A robot's gearbox has two parallel axes, 11.17 mm apart. The part wanted runs loose on the output shaft and links two gears on the other axis. Z is along the shaft, in millimetres, from the gearbox's joint face.

- Driven by: 9 teeth, module 0.5, profile shift +0.35, Z −1.6 to 1.0, nylon.
- Drives: 27 teeth, module 0.5, no shift, Z 3.1 to 4.7, nylon.
- Shaft: acetal, 4.0 across at Z 5, narrowing 0.6° a side towards −Z.
- Faces that limit it: a fixed boss at Z −1.15, 6.3 across, and the shaft's own gear at Z 5.
- Walls stand 9.8 or more from the axis.
- Required reduction from the first gear to the second: 6.
- Tooth forces 3 N and 6 N, at 846 rpm.
- Fitting the wheel pushes up to 125 N through it, from the shaft's gear to the boss.
- 6,000 a year, greased.

With module 0.5, a centre distance of about 11.25 mm means 45 teeth in each pair. That gives 36 teeth against the 9 and 18 against the 27, and 36/9 x 27/18 = 6 as asked. The real distance is 0.08 mm less, which takes up part of the running play.

I mould both gears as one piece in acetal, which slides well on the nylon mates. The large wheel has a profile shift of −0.35 to match the driving pinion. Its tips reach 9.33 mm, half a millimetre inside the walls. It is 1.6 mm thick, from Z −1.1. The small gear runs from there up to Z 4.85, so it covers its mate fully and leaves 0.15 mm to the shaft's gear.

The bore follows the shaft's taper with 0.16 mm of play. Acetal on acetal there depends on the grease. The wheel-fitting push spreads over the boss's ring, about 18 mm², at 7 MPa.

The model, in FreeCAD:

```python
"""Idler gear."""

import math

import FreeCAD as App
import Part
from FreeCAD import Vector

DRAFT = 0.6
BOX_WIDE = 18.5
BOX_FACE = BOX_WIDE / 2
MODULE, PRESSURE_ANGLE, DEDENDUM, BACKLASH = 0.5, 20, 1.35, 0.1
AXLE_PLAY = 0.16  # across, between the output shaft and this gear's bore, which are both moulded
IDLER_TEETH = 36
IDLER_PINION = 18
SHIFT = {IDLER_TEETH: -0.35}
IDLER_Z = -1.1
OUTPUT_Z = 5
FLOAT = 0.15
GEAR_FACE = 1.6
JOURNAL_D = 4  # across at Z 5; the shaft's inner end is flush with the gearbox's outer face


def journal(play=0):
    """The inner part of the output shaft; the bores that run on it have the same draft."""
    r, length = (JOURNAL_D + play) / 2, OUTPUT_Z + BOX_FACE
    end_r = r - length * math.tan(math.radians(DRAFT))
    return Part.makeCone(end_r, r, length, Vector(0, 0, OUTPUT_Z - length))


def gear(teeth, tooth_at, z):
    """An involute outline with round roots at height z, and one tooth at that angle."""
    shift, pressure, step = SHIFT.get(teeth, 0), math.radians(PRESSURE_ANGLE), 360 / teeth
    pitch = MODULE * teeth / 2
    base, root, tip = pitch * math.cos(pressure), pitch + MODULE * (shift - DEDENDUM), pitch + MODULE * (shift + 1)
    thick = MODULE * (math.pi / 2 + 2 * shift * math.tan(pressure)) - BACKLASH / 2

    def polar(r, degrees):
        return Vector(r * math.cos(math.radians(degrees)), r * math.sin(math.radians(degrees)), z)

    def flank(r, side, turn):
        roll = math.acos(min(base / r, 1))
        angle = thick / (2 * pitch) + math.tan(pressure) - pressure - math.tan(roll) + roll
        return polar(r, turn + side * math.degrees(angle))

    middle = (base + tip) / 2
    outline = []
    for turn in (tooth_at + k * step for k in range(teeth)):
        outline += [
            Part.Arc(flank(base, -1, turn), flank(middle, -1, turn), flank(tip, -1, turn)),
            Part.LineSegment(flank(tip, -1, turn), flank(tip, 1, turn)),
            Part.Arc(flank(tip, 1, turn), flank(middle, 1, turn), flank(base, 1, turn)),
            Part.Arc(flank(base, 1, turn), polar(root, turn + step / 2), flank(base, -1, turn + step)),
        ]
    return Part.Face(Part.Wire([curve.toShape() for curve in outline]))


bottom = IDLER_Z
top = OUTPUT_Z - FLOAT

wheel = gear(IDLER_TEETH, 180 / IDLER_TEETH, bottom).extrude(Vector(0, 0, GEAR_FACE))
pinion = gear(IDLER_PINION, 0, bottom + GEAR_FACE).extrude(Vector(0, 0, top - bottom - GEAR_FACE))
bore = journal(AXLE_PLAY)

result = wheel.fuse(pinion).cut(bore)
Part.show(result)
```
